This part joins two folding blades to a drone's motor. The motor's flat top has a 12 mm pilot, 3 mm high, and four M4 threads on a 36 mm circle, each 60° from the line of the blades. The blades pivot 24 mm either side of the axis on M5 shoulder screws, whose shoulder is 6 x 16 mm and whose thread ends 9.5 mm beyond it. A 1.6 mm washer and the blade's root, 6.2 mm thick and 24 mm wide with an 11.5 mm radius round the pivot, lie on the hub. With the spring and strap above, they take 12.45 mm of the shoulder. Blades must fold 90° either way and stop there. At 4,200 rpm each pulls outward with 2.6 kN, about half of it through the hub; drive torque peaks at 5 N m. Yearly need: 240, for outdoor use.

The blades' pull sets the design. Threads shouldn't carry it, so each screw's shoulder sits in a close 6.03 mm socket. Its depth is what the stack leaves: 16 - 12.45 = 3.55 mm. Half of 2.6 kN on 6 x 3 mm of socket below the lead-in is about 72 MPa, comfortable for 7075.

The socket and the 9.5 mm of thread add up to 13.05 mm, so the beam is 14 mm thick. It is 22 mm wide and 96 mm long, and runs on under the blade roots.

A 5 mm disc of 23 mm radius takes the four M4 screws. They stand beside the beam, where their heads and a key have room. A 12.03 mm bore, 4 mm deep, centres the hub on the pilot.

A post between the blades has faces 12 mm from each pivot. The rounded root clears it by 0.5 mm; at 90° the root's flat side, also 12 mm from the pivot, lands on it.

Milled from bar: seat and outline first, then the top.

CAD program (CadQuery, mm):

```python
"""Rotor hub. Close sockets take the blades' pull off the threads of their bolts; the post stops each blade where it is folded."""

import math
import cadquery as cq

LEAD_IN = 0.5
RUN = 0.03  # a reamed running hole is this much over size
CLEAR = {3: 3.4, 4: 4.5, 5: 5.5, 6: 6.6}
CORNER_10 = 5.2
SHAFT_D = 12
HUB_DISC_R, HUB_DISC_T, HUB_L, HUB_W, HUB_T, HUB_PILOT = 23, 5, 96, 22, 14, 3
HUB_SCREWS = [(18 * math.cos(math.radians(a)), 18 * math.sin(math.radians(a))) for a in (60, 120, 240, 300)]
BLADE_PIVOT = 24
BOLT_D = 6
BOLT_L = 16
NYLON_T = 1.6
SHIM_T = 0.5
DISC_H = 0.65
TANG_W = 24
TANG_T = 6.2
STRAP_T = 2
RIB_T = 1.5
STRAP_Z = NYLON_T + TANG_T + SHIM_T + DISC_H  # from the blade's seat
BOLT_SEAT = BOLT_L - STRAP_Z - STRAP_T - RIB_T

SIDES = (-1, 1)

# disc, with the inside corners rounded where the arms leave it
hub = (
    cq.Workplane("XY")
    .circle(HUB_DISC_R)
    .extrude(HUB_DISC_T)
    .union(cq.Workplane("XY").slot2D(HUB_L, HUB_W).extrude(HUB_DISC_T))
    .edges("|Z")
    .edges(cq.selectors.BoxSelector((-HUB_DISC_R, -HUB_W, -1), (HUB_DISC_R, HUB_W, HUB_DISC_T + 1)))
    .fillet(CORNER_10)
)

# arms and post
hub = hub.union(cq.Workplane("XY").slot2D(HUB_L, HUB_W).extrude(HUB_T)).union(
    cq.Workplane("XY", origin=(0, 0, HUB_T))
    .rect(2 * BLADE_PIVOT - TANG_W, HUB_W)
    .extrude(NYLON_T + TANG_T)
)

# shaft seat, with a lead-in
hub = (
    hub.copyWorkplane(cq.Workplane("XY"))
    .circle((SHAFT_D + RUN) / 2)
    .cutBlind(HUB_PILOT + 1)
    .edges(cq.selectors.NearestToPointSelector((0, 0, 0)))
    .chamfer(LEAD_IN)
)

# screw holes
hub = (
    hub.copyWorkplane(cq.Workplane("XY"))
    .pushPoints(HUB_SCREWS)
    .circle(CLEAR[4] / 2)
    .cutBlind(HUB_DISC_T)
)

# blade bolts: close sockets over the thread holes, with a lead-in
hub = (
    hub.copyWorkplane(cq.Workplane("XY", origin=(0, 0, HUB_T)))
    .pushPoints([(side * BLADE_PIVOT, 0) for side in SIDES])
    .cboreHole(5, BOLT_D + RUN, BOLT_SEAT)
)
for side in SIDES:
    hub = hub.edges(cq.selectors.NearestToPointSelector((side * BLADE_PIVOT, 0, HUB_T))).chamfer(LEAD_IN)

result = hub
```
